Both ends of a drone's battery box need closing with the same part, 600 a year. The box is a rectangular sleeve of four metal frames, 77 x 82 mm outside and 69 x 78 inside. The frames are screwed together round the caps, one after another. M2 screws come in 3 mm from the sleeve's end: two through each 78 mm-apart side, 27 mm either side of its middle, and one through the middle of each of the other two.

At the bottom, the part carries six pouch cells, 1.5 kg together, on a foam pad 9 mm thick; a hard landing presses them down with 45 N. At the top it covers wiring and wants as much room inside as possible. People carry the batteries by hand and stand them on the ground, in rain and dust, and the joints are closed with sealant.

The cap is a shallow tray that the sleeve is built around. A 3 mm plate covers the frames' ends, and a rim 6 mm deep fits inside them, which locates all four frames and gives the sealant a long path. The rim measures the full 69 x 78 mm, without play: it would not go into a finished sleeve, but each frame is laid against it and screwed tight.

To save weight and gain room, the inside is hollowed to a 1.6 mm floor and 1.5 mm walls. That is too thin for threads, so the rim swells to 4.5 mm where the six screws arrive: at the four corners and in the middle of two sides. At the bottom the hollow also holds the foam pad in place.

The outer edges have a 2 mm chamfer, kinder to hands and less easily dented than a sharp corner. Small round notches are cut in it above each screw. The part is milled from 6061, with the hollow's corners at 2.75 mm radius for the cutter, and black anodised. One shape for both ends means one fixture.

The model, in FreeCAD:

```python
"""Pack cap."""

import FreeCAD as App
import Part
from FreeCAD import Vector

DOWN = (0, 0, -1)


def corners(x, y):
    return [(x, y), (-x, y), (-x, -y), (x, -y)]


def at_z(points, z):
    return [(x, y, z) for x, y in points]


PACK_D = 77
PACK_W = 82
FACE_T = 4
SIDE_T = 2
CAP_T, CAP_CHAMFER, CAP_RIM, CAP_WALL, CAP_FLOOR, CAP_BOSS = 3, 2, 6, 1.5, 1.6, 4.5
FACE_W = PACK_W - 2 * SIDE_T
INNER_D = PACK_D - 2 * FACE_T
CAP_SCREW_X = 27
CAP_NOTCH_D, CAP_NOTCH_OUT = 3, 0.1  # in the chamfer, over each screw


def block(length, width, height, x=0, y=0, z=0):
    """A box centred on x, y that stands on z."""
    return Part.makeBox(length, width, height, Vector(x - length / 2, y - width / 2, z))


def drill(shape, points, way, d, depth):
    """Plain holes from each point along way."""
    return shape.cut([Part.makeCylinder(d / 2, depth, Vector(*p), Vector(*way)) for p in points])


def softened(shape, points, radius):
    """The shape with its outward corners rounded, as a cutter leaves a window."""
    edges = [
        e for e in shape.Edges
        if any(abs(abs(e.CenterOfMass.x) - x) < 0.01 and abs(abs(e.CenterOfMass.y) - y) < 0.01 for x, y in points)
    ]
    return shape.makeFillet(radius, edges)


CAP_HOLES = [([(x, side * FACE_W / 2, -CAP_RIM / 2) for x in (CAP_SCREW_X, -CAP_SCREW_X)], (0, -side, 0)) for side in (1, -1)] + [
    ([(side * INNER_D / 2, 0, -CAP_RIM / 2)], (-side, 0, 0)) for side in (1, -1)]
CAP_NOTCHES = corners(CAP_SCREW_X, PACK_W / 2 + CAP_NOTCH_OUT) + [(side * (PACK_D / 2 + CAP_NOTCH_OUT), 0) for side in (1, -1)]


def cap_room():
    height = CAP_RIM + CAP_T - CAP_FLOOR
    x, y = INNER_D / 2 - CAP_WALL, FACE_W / 2 - CAP_WALL
    room = block(2 * x, 2 * y, height, z=-CAP_RIM)
    bosses = [
        block(2 * (INNER_D / 2 - CAP_SCREW_X + 3), 2 * CAP_BOSS, height, px, py, -CAP_RIM)
        for px, py in corners(INNER_D / 2, FACE_W / 2)
    ]
    bosses += [block(2 * CAP_BOSS, 7, height, px, 0, -CAP_RIM) for px in (INNER_D / 2, -INNER_D / 2)]
    room = room.cut(bosses).removeSplitter()
    outward = [(CAP_SCREW_X - 3, y), (x, FACE_W / 2 - CAP_BOSS), (x, 7 / 2)]
    return softened(room, outward, 2.75)


cap = block(PACK_D, PACK_W, CAP_T)
cap = cap.makeChamfer(CAP_CHAMFER, [e for e in cap.Edges if abs(e.CenterOfMass.z - CAP_T) < 0.01])
cap = cap.fuse(block(INNER_D, FACE_W, CAP_RIM, z=-CAP_RIM)).removeSplitter()
cap = cap.cut(cap_room())
cap = drill(cap, at_z(CAP_NOTCHES, CAP_T), DOWN, CAP_NOTCH_D, CAP_CHAMFER)
for points, way in CAP_HOLES:
    cap = drill(cap, points, way, 2, CAP_BOSS + 1)

result = cap.removeSplitter()
Part.show(result)
```
